In a winch handle the hand grip turns on balls. This part is the outer race at the grip's foot; heights go up from the foot's end face.
- Seat in the grip, which is glass-filled polypropylene: 30.5 mm bore, 4.3 mm deep, then a 45 degree bevel in to 27.2 mm. The part must stay put in it without glue.
- Thirteen loose 5 mm acetal balls, centres at +2.6 on a 22.2 mm circle, with 0.075 mm of play on this side of each ball. They are laid in from the foot, before the inner race, and must not fall out later.
- The inner race stands still inside: sleeve 17.55 mm across up to +5.1, flange 25.2 mm across up to +0.3. Stay 0.5 mm clear.
- The arm's boss is 1.5 mm below the foot.
- Side load 103 N in use and 259 N at proof, plus a hand's downward push.
- Spray and rinsing only; 20,000 a year.

I mould it in acetal, which rolls well against acetal balls without grease. It is 30.6 mm across, 0.1 mm tight in the seat, and its back has a 45 degree bevel that lands on the grip's. The downward push therefore goes through the bevel and does not rest on the press fit. With so little interference, cups and seats have to be gauged to 0.05 mm.

The groove's radius is 2.575 mm. Toward the open mouth it ends in a 0.25 mm lip. A ball drops in at the mouth and rolls outward under the lip, and the inner race then shuts it in. The lip is 1.8% of the cup's inner radius at the groove, so the mould can strip it.

The mouth ends flush with the grip's foot. The bores, 26.85 mm at the lip and 19.2 mm at the back, keep 0.8 mm from the inner race. The wall outside the groove is 1.6 mm.

CAD program (FreeCAD, mm):

```python
"""Race cup, drawn upside down: the balls' centres lie at z = 0, and the mouth, flush with the grip's foot, at z = +2.6."""

import math

import FreeCAD as App
import Part
from FreeCAD import Vector

BALL_D = 5
LOWER_RING = 11.1
SIDE_PLAY = 0.3
FOOT_GAP = 1.5
LIP = 0.25  # on the groove's open side: it strips off the mould, and keeps the balls in once the inner race is fitted
RACE_BACK = 4.1
RACE_REACH = 1.5
LOWER_CUP_D = 30.5
CUP_TIGHT = 0.1
CUP_BEVEL = 2.4
GROOVE_R = BALL_D / 2 + SIDE_PLAY / 4
LAND, MOUTH = GROOVE_R - LIP, RACE_BACK - FOOT_GAP
ring = LOWER_RING
seat = LOWER_CUP_D

r, bevel, lip, bore = (seat + CUP_TIGHT) / 2, CUP_BEVEL + CUP_TIGHT / 2, ring + LAND, ring - RACE_REACH
edge = math.sqrt(GROOVE_R**2 - LAND**2)  # from the ring's centre to where the groove breaks out
deep = GROOVE_R * math.sqrt(0.5)

outline = Part.makePolygon([
    Vector(ring - edge, 0, -LAND),
    Vector(bore, 0, -LAND),
    Vector(bore, 0, -RACE_BACK),
    Vector(r - bevel, 0, -RACE_BACK),
    Vector(r, 0, bevel - RACE_BACK),
    Vector(r, 0, MOUTH),
    Vector(lip, 0, MOUTH),
    Vector(lip, 0, edge),
])
groove = Part.Arc(
    Vector(lip, 0, edge),
    Vector(ring + deep, 0, -deep),
    Vector(ring - edge, 0, -LAND),
).toShape()
profile = Part.Face(Part.Wire(outline.Edges + [groove]))
race = profile.revolve(Vector(0, 0, 0), Vector(0, 0, 1), 360)

result = race
Part.show(result)
```
